This cover closes a service hatch, 340 x 260 mm, in the deck of a rail cart. It presses on a rubber seal 35 mm wide round the hatch, clamped to 1.7 mm. The deck has eight M6 threads, measured from the hatch's centre: at the corners of a 386 x 306 mm rectangle and at the middles of its sides. A second cart passes above, its lowest part there 30 mm over the deck, so cover and screw heads must stay under 25 mm. A fitter may step on it with 1,000 N. It works in a dry, dusty hall, and 20 are needed a year.

I want a lid that stays flat between screws up to 193 mm apart, because the seal depends on it. A plain plate of 4.76 mm S235 does that without folded edges, and laser cutting finishes its outline and holes.

For a fitter's foot I count only a strip 170 mm wide across the 260 mm opening. It bends by 1,000 x 260 / 4 = 65,000 N mm and sees 65,000 / 642 = 101 MPa, less in the whole plate.

The lid is 410 x 330 mm, so it covers the 35 mm seal to its edge. The eight 6.6 mm holes leave 8.7 mm to that edge. With the seal and low domed heads of 3.3 mm it stands under 10 mm above the deck, well below the passing cart. The corners are rounded to 5 mm.

The part in build123d (millimetres):

```python
"""Lower box lid."""

from build123d import *

T5 = 4.76
CLEAR = {4: 4.5, 5: 5.5, 6: 6.6, 8: 9, 10: 11, 12: 13.5, 16: 16.5}  # clearance holes
LID_R = 5
HATCH_R = 10
HATCH_LID = (410, 330)
HATCH_SCREWS = (386, 306)
HATCH_HOLES = [(a * HATCH_SCREWS[0] / 2, b * HATCH_SCREWS[1] / 2) for a in (-1, 0, 1) for b in (-1, 0, 1) if a or b]
size = HATCH_LID
thickness = T5
screws = HATCH_HOLES
opening = None

with BuildPart() as part:
    with BuildSketch():
        RectangleRounded(*size, LID_R)
        if opening:
            RectangleRounded(*opening, HATCH_R, mode=Mode.SUBTRACT)
    extrude(amount=thickness)
    with Locations(*screws):
        Hole(CLEAR[6] / 2)

result = part.part
```
